The turning output of a robot arm's joint, to which the next link is fixed.

- Datum: outer face of the output bearing; positive is outward, toward the link.
- Bearing: crossed rollers with a 50 bore. Its inner ring is to be clamped between this part and a steel hub behind it.
- Hub: face at -3.2, with two 4 mm dowels opposite each other on a 33 circle, and six M6 threads on a 40 circle, at 45, 90 and 135° from each dowel. A cable tube 23 across stands in its middle.
- Link: spigot 89.95 across and 9.5 long, with a 72 bore, shoulder 105 across at +19.5; sixteen radial M4 threads 5.5 from the shoulder, and a 3 mm clocking pin at radius 48.75.
- Fixed parts: a clamp ring up to +3, and the housing's mouth at +6.5, with a 101 bore. A lip seal on a 96 seat closes the gap.
- Torque or tilt: 180 N m peak, 240 in a power failure.
- Oil and dust outside.
- 180 a year.

Everything here is round one axis: bearing, seal and link. One turning in 6061 keeps them true to each other and the arm light.

Toward the link it is a cup, 105 outside, 90 inside and 10 deep. Its 7.5 wall takes the radial M4 screws in countersinks, so nothing sticks out and the joint can be undone from outside.

Toward the bearing a 57 shoulder presses on the inner ring, and a spigot 3 long centres in it. Six M6 screws at 11 kN each clamp the ring: 66 kN × 0.15 × 0.027 m is about 265 N m by friction, more than the 240 asked. The dowels add to that.

The middle is 12.5 thick under the screw heads. Further out the web thins to 6 and stays 0.5 off the fixed clamp ring. A 96 step carries the lip seal, and the 24 bore lets the cable tube in.

The model, in build123d:

```python
"""Large output flange. The bearing's outer face, the brief's datum, lies at z = -53.5; the link is toward -z."""

import math
from collections import namedtuple
from types import SimpleNamespace
from build123d import *

ARM_Y, SHOULDER_Z = -154, 721
FOOT_Z = 601
UPPER_ARM = 360
FOREARM = 310
ELBOW_ANGLE, WRIST_1_ANGLE, WRIST_2_ANGLE, ROLL_ANGLE = 29, -25, -109, 5
ELBOW_REACH = 85
PRESS = 0.02
SLIP = 0.05
RING_GAP = 0.5
LARGE = SimpleNamespace(
    ring=105, belly=113, blend=8, face=-73, mouth=-60, branch=58, rear=50, slant=8, top=71, top_d=98, disc=82, ring_screw=4, ring_screws=16, ring_screw_z=5.5, cap_pcd=94, cap_screw=3,
    wall=4.5, spigot=90, spigot_bore=72, cup=10, pin=3, waist=78, waist_bore=70, rear_bore=86, rear_ring=9, cap_seat=8,  # housing and links
    mouth_bore=101, seat=-43, seat_ring=10, body=87, body_bore=66, flange=100.4, flange_pcd=92, flange_screw=3, flange_screws=12, flange_sunk=3.2, clamp_t=3, clamp_step=4.5,  # carrier
    roller=(50, 80, 13), roller_z=-53.5, roller_pcd=64.3, roller_d=4.9, web=96, web_z=-57, out_bore=24, out_pcd=40, out_screw=6, dowel=4, dowels=2, dowel_pcd=33,  # output
    gear=85, gear_z=-16, gear_w=10, gear_pcd=75, gear_hole=4.5, flex=63, flex_t=0.8, cam_hub=35, cam_hub_l=5.2,  # strain wave cup set 25
    boss=40, boss_z=-37.8, boss_t=5.3, boss_bore=20, boss_pcd=30, boss_screw=6, boss_screws=8,  # its flexspline's boss
    stator=69, stack_l=26, winding=5, stator_bore=51, rotor_bore=40, rim=2, lead_r=32.5, lead_angles=(169, 180, 191), motor_ways=10,  # motor
    can_end=36.5, pilot=2, tie_pcd=75, tie_screw=4, tie_hole=4.3, shield_end=40.5, nose=27, clip=(25.6, 4.6, 3.1), bore=18, bearing=(30, 42, 7), tube_bearing=(17, 23, 4), tube_bore=14, tube_pitch=1,
    brake=60, brake_l=14, brake_pcd=54, small_screw=3, standoff=20, board=84, bus_ways=4,
    lengths=dict(ring=16, cap=16, flange=20, out=20, boss=16, tie=65, brake=16, board=6, dowel=30))  # screws and pins
WRIST = SimpleNamespace(
    ring=76, belly=80, blend=6, face=-64, mouth=-53.5, branch=42, rear=35.5, slant=9, top=54, top_d=69, disc=56, ring_screw=3, ring_screws=12, ring_screw_z=4.25, cap_pcd=68, cap_screw=2.5,
    wall=4, spigot=64, spigot_bore=49, cup=8, pin=2.5, waist=66, waist_bore=58, rear_bore=62, rear_ring=8, cap_seat=5,  # housing and links
    mouth_bore=72.5, seat=-37.5, seat_ring=8, body=62, body_bore=45, flange=72, flange_pcd=66.5, flange_screw=2.5, flange_screws=8, flange_sunk=0, clamp_t=2.5, clamp_step=2.5,  # carrier
    roller=(30, 55, 10), roller_z=-45.5, roller_pcd=42.1, roller_d=3.8, web=68, web_z=-51, out_bore=14, out_pcd=22, out_screw=4, dowel=3, dowels=1, dowel_pcd=22,  # output
    gear=60, gear_z=-11.6, gear_w=6.5, gear_pcd=54, gear_hole=3.5, flex=43, flex_t=0.5, cam_hub=25, cam_hub_l=4.6,  # strain wave cup set 17
    boss=27.2, boss_z=-33, boss_t=3.6, boss_bore=11, boss_pcd=19, boss_screw=5, boss_screws=6,  # its flexspline's boss
    stator=50, stack_l=14, winding=4, stator_bore=35, rotor_bore=26, rim=1.6, lead_r=23, lead_angles=(180,), motor_ways=4,  # motor
    can_end=23, pilot=1.5, tie_pcd=54.5, tie_screw=2.5, tie_hole=2.7, shield_end=27, nose=18, clip=(17, 3.9, 2.4), bore=11, bearing=(25, 32, 4), tube_bearing=(10, 15, 4), tube_bore=7.5, tube_pitch=0.75,
    brake=42, brake_l=10.5, brake_pcd=37, small_screw=2.5, standoff=16, board=60, bus_ways=2,
    lengths=dict(ring=12, cap=12, flange=16, out=20, boss=12, tie=45, brake=12, board=6, dowel=20))  # screws and pin
PIN_L, PIN_OUT = 8, 3  # the pins that clock every cup and carrier
ROLLER_PILOT, ROLLER_SHOULDER, CLAMP_GAP = 3, 3.5, 0.2  # at the crossed roller bearing
CLAMP_DRAW = 0.1
STACK_Z = 2.5
WALL_GAP = 1
SHAFT_SEAL = (3.5, 4)
CODE_THREAD = 4
CODE_GAP = 1.3  # from the rings to the board: 0.9 of chip and 0.4 of air
TAP_DRILL = {2.5: 2.05, 3: 2.5, 4: 3.3, 5: 4.2, 6: 5, 8: 6.8, 10: 8.5}
CLEAR = {2.5: 2.9, 3: 3.4, 4: 4.5, 5: 5.5, 6: 6.6, 8: 9, 10: 11}
UP = (0, 0, 1)
HANG = (Align.CENTER, Align.CENTER, Align.MAX)


def outline(points, plane=Plane.XY):
    """A face through (u, v) points. A third number rounds that corner, or chamfers it if negative."""
    if sum(a[0] * b[1] - a[1] * b[0] for a, b in zip(points, points[1:] + points[:1])) < 0:
        points = points[::-1]
    with BuildSketch(plane) as sketch:
        with BuildLine():
            Polyline([p[:2] for p in points], close=True)
        make_face()
        for u, v, *size in points:
            if size and size[0]:
                corner = sketch.vertices().sort_by_distance((u, v, 0))[0]
                fillet(corner, size[0]) if size[0] > 0 else chamfer(corner, -size[0])
    return sketch.sketch


def profile(points):
    """Half section of a round piece through (diameter, z) points."""
    return outline([(d / 2, *rest) for d, *rest in points], Plane.XZ)


def polar(r, angle, z=0):
    return (r * math.cos(math.radians(angle)), r * math.sin(math.radians(angle)), z)


def circle_of(pcd, count, z=0, start=0):
    return [polar(pcd / 2, start + 360 * k / count, z) for k in range(count)]


Bore = namedtuple("Bore", "at along d depth thread pilot sink reamed fine", defaults=(False, 0, 0, False, 0))


def plain(places, along, d, depth):
    return [Bore(at, along, d, depth) for at in places]


def reamed(places, along, d, depth, blind=False):
    return [Bore(at, along, d, depth, pilot=blind * depth, reamed=True) for at in places]


def radial(d, count, z, size, depth, thread=False, sink=0):
    """Holes toward the axis, evenly spaced round a diameter."""
    return [Bore(polar(d / 2, a, z), polar(-1, a), size, depth, thread, 0, sink) for a in [(k + 0.5) * 360 / count for k in range(count)]]


def moved(holes, place):
    turn = Location((0, 0, 0), place.orientation)
    return [h._replace(at=tuple((place * Pos(h.at)).position), along=tuple((turn * Pos(h.along)).position)) for h in holes]


def mouth(hole, back=0):
    """The place of a screw in a hole: z points out of it."""
    return Plane(Vector(hole.at) - Vector(hole.along) * back, z_dir=-Vector(hole.along)).location


def drill(holes):
    """Cuts holes in the part that is being built."""
    for kind in dict.fromkeys(h[2:] for h in holes):
        d, depth, thread, pilot, sink, *_ = kind
        with Locations(*[mouth(h) for h in holes if h[2:] == kind]):
            Cylinder(d / 2, depth, align=HANG, mode=Mode.SUBTRACT)
            if thread and pilot:
                Cylinder(TAP_DRILL[d] / 2, pilot, align=HANG, mode=Mode.SUBTRACT)
            if sink:
                Cone(d / 2, sink / 2, (sink - d) / 2, align=HANG, mode=Mode.SUBTRACT)


ABOUT_TURN = Rot(0, 0, 180)


def branch_of(j, reach=None):
    """The shoulder of a housing's branch; z points out along its spigot."""
    return Plane((reach or j.branch, 0, 0), x_dir=UP, z_dir=(1, 0, 0)).location


def pin_spot(j, z=0):
    """In the rim of a cup, and in the shoulder that it meets."""
    return [((j.ring + j.spigot) / 4, 0, z)]


SUNK = 0.2  # a countersunk screw's head below its face


def countersink(size):
    return 2.24 * size + 2 * SUNK  # ISO 10642


def ring_holes(j):
    return radial(j.ring, j.ring_screws, j.ring_screw_z, CLEAR[j.ring_screw], (j.ring - j.spigot) / 2 + 0.5, sink=countersink(j.ring_screw))


def cup_holes(j):
    return ring_holes(j) + reamed(pin_spot(j), UP, j.pin, PIN_L - PIN_OUT + 0.5, blind=True)


UPPER_TUBE, FOREARM_TUBE = UPPER_ARM - 2 * LARGE.branch, FOREARM - ELBOW_REACH - WRIST.branch


def far_cup(j, length):
    """The forearm's faces the other way round."""
    return Pos(0, 0, length) * Rot(180, 0, 180 * (j is WRIST))


ELBOW_IN, ELBOW_OUT = ELBOW_ENDS = Pos(0, 0, LARGE.branch), branch_of(LARGE, ELBOW_REACH)
FOOT_H = SHOULDER_Z + LARGE.face - FOOT_Z
for size in (LARGE, WRIST):
    size.roller_top, size.hub_z = size.roller_z + size.roller[2], size.roller_z + ROLLER_PILOT + CLAMP_GAP
    size.flange_z = size.roller_z + size.clamp_step + CLAMP_DRAW
    size.boss_top, size.gear_top, size.stack_top = size.boss_z + size.boss_t, size.gear_z + size.gear_w, STACK_Z + size.stack_l
    size.wall_z, size.seal_d = size.gear_top + WALL_GAP, size.cam_hub + 2 * SHAFT_SEAL[0]
    size.nose_z, size.cam_z, size.cam_top = size.gear_z - 3, size.gear_z + 0.5, size.gear_top + size.cam_hub_l
    size.bearing_z, size.brake_top, size.board_z = size.shield_end - size.bearing[2], size.shield_end + size.brake_l, size.shield_end + size.standoff
    size.code_top = size.board_z - CODE_GAP
    size.tube_end = size.code_top - 1
    size.tube_bearing_z = size.tube_end - CODE_THREAD - 2 - size.tube_bearing[2]


def out_spots(j, z):
    """Between the flexspline's screws, where no dowel stands."""
    return [at for k, at in enumerate(circle_of(j.out_pcd, j.boss_screws, z, 180 / j.boss_screws)) if k % (j.boss_screws // j.dowels)]


def dowel_spots(j, z):
    """The dowels pass through the flexspline's boss, the hub and the output flange."""
    return circle_of(j.dowel_pcd, j.dowels, z, 180 / j.boss_screws)


def output_flange_profile(j):
    floor, back, (bore, outside, _) = j.face + j.cup, j.mouth - RING_GAP, j.roller
    shoulder, end = bore + 2 * ROLLER_SHOULDER, j.roller_z + ROLLER_PILOT
    return [(j.spigot, j.face, -0.5), (j.ring, j.face, -0.5), (j.ring, back, -0.5), (j.web, back, 0.5), (j.web, j.web_z, -0.5), (outside - 10, j.web_z, 3), (shoulder, j.roller_z), (bore - PRESS, j.roller_z),
            (bore - PRESS, end, -0.5), (j.out_bore, end, -0.5), (j.out_bore, floor, -0.5), (j.spigot, floor, 1)]


def output_flange_holes(j):
    floor = j.face + j.cup
    web = j.roller_z + ROLLER_PILOT - floor
    return plain(out_spots(j, floor), UP, CLEAR[j.out_screw], web) + reamed(dowel_spots(j, floor), UP, j.dowel + SLIP, web) + moved(cup_holes(j), Pos(0, 0, j.face))


def cupped_on(spigot, j):
    """A joint's output, with its cup on that spigot."""
    return spigot * Pos(0, 0, -j.face)


def housed_in(cup, j):
    """A joint's housing, with its branch in that cup."""
    return cup * branch_of(j).inverse()


FOOT_AT = Pos(0, ARM_Y, FOOT_Z)
OUT_1 = cupped_on(FOOT_AT * Pos(0, 0, FOOT_H), LARGE)
JOINT_1 = OUT_1 * ABOUT_TURN
OUT_2 = cupped_on(JOINT_1 * branch_of(LARGE), LARGE)
JOINT_2 = OUT_2 * Rot(0, 0, 90)
UPPER_AT = JOINT_2 * branch_of(LARGE)
JOINT_3 = housed_in(UPPER_AT * far_cup(LARGE, UPPER_TUBE), LARGE)
OUT_3 = JOINT_3 * Rot(0, 0, ELBOW_ANGLE)
ELBOW_AT = OUT_3 * Pos(0, 0, LARGE.face) * ELBOW_IN.inverse()
FOREARM_AT = ELBOW_AT * ELBOW_OUT
JOINT_4 = housed_in(FOREARM_AT * far_cup(WRIST, FOREARM_TUBE), WRIST)
OUT_4 = JOINT_4 * Rot(0, 0, WRIST_1_ANGLE)
JOINT_5 = housed_in(OUT_4 * Pos(0, 0, WRIST.face), WRIST)
OUT_5 = JOINT_5 * Rot(0, 0, WRIST_2_ANGLE)
JOINT_6 = housed_in(OUT_5 * Pos(0, 0, WRIST.face), WRIST)
OUT_6 = JOINT_6 * Rot(0, 0, ROLL_ANGLE)
LARGE.joints, LARGE.outputs = [JOINT_1, JOINT_2, JOINT_3], [OUT_1, OUT_2, OUT_3]
WRIST.joints, WRIST.outputs = [JOINT_4, JOINT_5, JOINT_6], [OUT_4, OUT_5, OUT_6]
LARGE.cups = [at * Pos(0, 0, LARGE.face) for at in LARGE.outputs] + [UPPER_AT, UPPER_AT * far_cup(LARGE, UPPER_TUBE), FOREARM_AT]
WRIST.cups = [at * Pos(0, 0, WRIST.face) for at in WRIST.outputs] + [FOREARM_AT * far_cup(WRIST, FOREARM_TUBE)]
points = output_flange_profile(LARGE)
holes = output_flange_holes(LARGE)

with BuildPart() as piece:
    revolve(profile(points), Axis.Z)
    drill(holes)

result = piece.part
```
